- Keeps two stacked lithium cells from rattling in the open-ended bay of a small quadcopter. There is one near each end of the bay.
- Datum: the underside of a flat deck above the cells. The deck is 9 mm long in the sliding direction, and the bay is over 17 mm wide there.
- The top of the cells lies 2.0 mm below the deck, give or take 0.3. They are 16.7 mm wide.
- Cells slide in and out past the part by hand, from either end, many times.
- The cells' pouches are soft, so nothing hard may press on them.
- 40,000 a year.

The gap varies from 1.7 to 2.3 mm, so the part must be springy. I use EVA foam, 3 mm thick: it is squeezed by 1 mm on a nominal pair and still by 0.7 on the thinnest. I estimate 8 N on a nominal pair, to be tested.

A square-edged block would catch the cell's front edge. Both sides are therefore bevelled, from 0.6 mm below the deck to a crest 2 mm wide, and the cell pushes the foam up from either direction. The base is 9 mm, the full length of the deck, for the most adhesive area.

The section is the same all along, so the part is cut from a bevelled self-adhesive strip. A length of 14 mm stays within the cell's width.

The part in FreeCAD (millimetres):

```python
"""Cell pad."""

import FreeCAD as App
import Part
from FreeCAD import Vector

CELL_PAD_W = 9
CELL_PAD_L = 14
CELL_PAD_T = 3
CELL_PAD_CREST = 2


def cell_pad_section():
    """Its back lies on z = 0; its two slopes lead the cells in."""
    half = [(CELL_PAD_W / 2, 0), (CELL_PAD_W / 2, -0.6), (CELL_PAD_CREST / 2, -CELL_PAD_T)]
    return [*half, *[(-x, z) for x, z in reversed(half)]]


# Cut from a bevelled, self-adhesive foam strip
corners = [Vector(x, -CELL_PAD_L / 2, z) for x, z in cell_pad_section()]
section = Part.Face(Part.makePolygon([*corners, corners[0]]))
pad = section.extrude(Vector(0, CELL_PAD_L, 0))

result = pad
Part.show(result)
```
